- Core of a robot's lamp tower, 763 long between a foot and a top plate.
- Datum: the tower's axis.
- Eight UV-C lamps, 25 across, stand round it at radius 100, every 45° from 0°. Keep at least 10 clear of them.
- The foot has a flat seat 166 across and eight holes for M8 screws at radius 73, midway between the lamps.
- The top plate takes four M8 screws and two M8 lifting eyes on the same radius. The eyes lift 63 kg.
- Cables and a 20 x 25 duct run inside. Warm air rises there too.
- Load: 180 N sideways, 793 above the foot.
- UV-C light all day.
- 100 a year.

Screws at both ends, on the same radius, suggest a section that carries its own threads all the way up. An extrusion does that. About 76 m a year justify a simple die, and save welding end flanges to a tube.

The section is an octagon, 150 across flats, with a flat behind each lamp. That leaves 12.5 mm of air and a wide bore for cables and duct. Each corner holds a 14 mm port with a 6.8 core, tapped M8 24 deep: all eight at the foot, six at the top.

A push of 180 N makes 143 N m at the foot. The 2.5 mm wall sees only about 3 MPa, and the most loaded screw 2 x 143 / (8 x 0.073) = 490 N. The wall is therefore not set by strength. 6063 extrudes well in thin hollow sections, and anodising stands the UV-C.

The part in build123d (millimetres):

```python
"""Column."""

import math
from build123d import *

def turned(point, angle):
    c, s = math.cos(math.radians(angle)), math.sin(math.radians(angle))
    return (point[0] * c - point[1] * s, point[0] * s + point[1] * c, *point[2:])


def ring(radius, count, start=0):
    return [turned((radius, 0), start + 360 * k / count) for k in range(count)]


TUBE = 25
RAIL_TOP = 529
BRIDGE_T = 6
BRIDGE_Z = RAIL_TOP + TUBE
LID_T = 2
LID_TOP = BRIDGE_Z + BRIDGE_T + LID_T
LAMPS = 8
BETWEEN = 180 / LAMPS  # the angle from a lamp to the gap beside it
FOOT_T = 5
FOOT_COLLAR_H = 12
COLUMN_AF, COLUMN_WALL, COLUMN_PORT_D, COLUMN_CORE_D, COLUMN_THREAD = 150, 2.5, 14, 6.8, 24
COLUMN_PORTS = ring(73, LAMPS, BETWEEN)
TOP_SCREWS = COLUMN_PORTS[::2]
LIFTING_EYES = COLUMN_PORTS[3::4]
CAP_H = 55
CAP_REVEAL = 3
HEIGHT = 1400
COLUMN_Z, CAP_Z = LID_TOP + FOOT_T + FOOT_COLLAR_H, HEIGHT - CAP_H
TOP_PLATE_Z = CAP_Z - CAP_REVEAL
COLUMN_L = TOP_PLATE_Z - COLUMN_Z
UP = (Align.CENTER, Align.CENTER, Align.MIN)
CUT = Mode.SUBTRACT


def rod(d, low, high, points=((0, 0),), plane=Plane.XY, mode=Mode.ADD):
    """Round bars, or with CUT holes, between two heights over a plane, in the piece being built."""
    with Locations(*[plane.location * Pos(x, y, low) for x, y in points]):
        Cylinder(d / 2, high - low, align=UP, mode=mode)


def holes(d, low, high, points=((0, 0),), plane=Plane.XY):
    rod(d, low, high, points, plane, CUT)


def column_section():
    """A hollow octagon with a flat behind each lamp and a screw port in each corner."""
    with BuildSketch() as section:
        RegularPolygon(COLUMN_AF / 2, LAMPS, major_radius=False, rotation=BETWEEN)
        fillet(section.vertices(), 3)
        RegularPolygon(COLUMN_AF / 2 - COLUMN_WALL, LAMPS, major_radius=False, rotation=BETWEEN, mode=CUT)
        with Locations(*COLUMN_PORTS):
            Circle(COLUMN_PORT_D / 2)
        fillet(section.face().inner_wires()[0].vertices(), 1.5)
        with Locations(*COLUMN_PORTS):
            Circle(COLUMN_CORE_D / 2, mode=CUT)
    return section.sketch


with BuildPart() as column:
    extrude(column_section(), COLUMN_L)
    holes(8, 0, COLUMN_THREAD, COLUMN_PORTS)
    holes(8, COLUMN_L - COLUMN_THREAD, COLUMN_L, TOP_SCREWS + LIFTING_EYES)

result = column.part
```
